Design the closed end of the oil cylinder that relieves a robot's shoulder. It joins the barrel to the eye on which the cylinder pivots.

Datum: the barrel's end face, on the cylinder's axis.
- Barrel: steel, 76.2 mm outside, 64 mm bore, with a 1.5 mm chamfer outside.
- Eye: its flat end lies 26 mm behind the datum. It is 38 mm thick and 46 mm wide there, of weldable steel, with an M20 thread 24 mm deep on the axis.
- Piston: it comes no nearer than 13 mm inside the barrel.

Oil works only on the piston's far side. This side is dry and must breathe through a bought filter with an M5 thread 5 mm long and an 8 mm hexagon, which a spanner must reach. The pull from barrel to eye is 27 kN at 160 bar. With every arm movement the pressure pulses between 140 and 157 bar. Plant air is dusty. 1,500 a year.

The cap is a plug that passes 27 kN from a tube to a flat eye. I turn it from S355 bar, which welds well to both neighbours. Its outside matches the barrel's 76.2 mm. A 4 mm spigot of 63.8 mm centres it in the bore and is there to back the weld's root. The barrel's wall section of 1,340 mm² sees only 20 MPa. The weld needs a groove to match: with a plain 0.5 mm chamfer on the cap it would be only 1.5 mm deep in the 6.1 mm wall, the weld wouldn't reach the spigot, and a throat of 1.5 mm would see 77 MPa. So the cap's edge at the barrel has a bevel of 4 mm at 45 degrees, which is welded full. A bevel of 5 mm would be too much: it ends at 66.2 mm, and the barrel's bore is chamfered too, to 66.5 mm at the end face, so the cap would have no face to stop against. With 4 mm a land 0.85 mm wide remains, and the root run melts through it to the spigot. Even if the land stayed unmelted, the 4 mm of weld outside it would see only 27 kN / 907 mm² = 30 MPa.

Toward the eye, an M20 thread runs right through the 30 mm of metal. A stud in it lines up the eye and can carry the whole pull alone: 27 kN / 245 mm² = 110 MPa. The pulse of 17 bar adds and takes only 6 MPa, where an M20 thread endures about ±45 MPa. The eye is welded on as well.

The filter's M5 thread sits 27 mm off the axis, on the eye's flat side. The eye ends at 19 mm and the filter's hexagon begins at 23 mm, so a spanner gets on, provided that the eye's weld keeps out of this gap: a 4 mm bead would reach under the hexagon's corners. The middle 20 mm of that side stay unwelded. A 4.2 mm hole leads on into the dry side of the bore. The cap is painted after welding.

CAD program (FreeCAD, mm):

```python
"""Cylinder cap. The origin lies on the eye's pivot axis and z points toward the barrel, whose end face, the brief's datum, is at z = 96."""

import FreeCAD as App
import Part
from FreeCAD import Vector

LEAD_IN = 0.5
Z = Vector(0, 0, 1)

BARREL_D = 76.2
BORE_D = 64
EYE_LENGTH = 70
BARREL_Z = 96
WELD_BEVEL = 4  # at the barrel, whose bore is chamfered to 66.5 mm: a land of 0.85 mm stays as a stop
VENT = Vector(0, 27, EYE_LENGTH)  # the dry side breathes through a filter


def drilling(place, d, depth):
    """A hole's cutter, from 0.5 mm below the eye's end face up to its depth."""
    return Part.makeCylinder(d / 2, depth + 0.5, place - Z * 0.5, Z)


r = BARREL_D / 2
spigot_r = (BORE_D - 0.2) / 2
top = BARREL_Z + 4

corners = [
    (0, EYE_LENGTH),
    (0, top),
    (spigot_r - LEAD_IN, top),
    (spigot_r, top - LEAD_IN),
    (spigot_r, BARREL_Z),
    # the bevel for the barrel's weld
    (r - WELD_BEVEL, BARREL_Z),
    (r, BARREL_Z - WELD_BEVEL),
    (r, EYE_LENGTH + LEAD_IN),
    (r - LEAD_IN, EYE_LENGTH),
    (0, EYE_LENGTH),
]
section = Part.Face(Part.makePolygon([Vector(x, 0, z) for x, z in corners]))
piece = section.revolve(Vector(0, 0, 0), Z, 360)

piece = piece.cut(drilling(Vector(0, 0, EYE_LENGTH), 20, 36))
piece = piece.cut(drilling(VENT, 5, 8))
piece = piece.cut(drilling(VENT, 4.2, 32))

result = piece
Part.show(result)
```
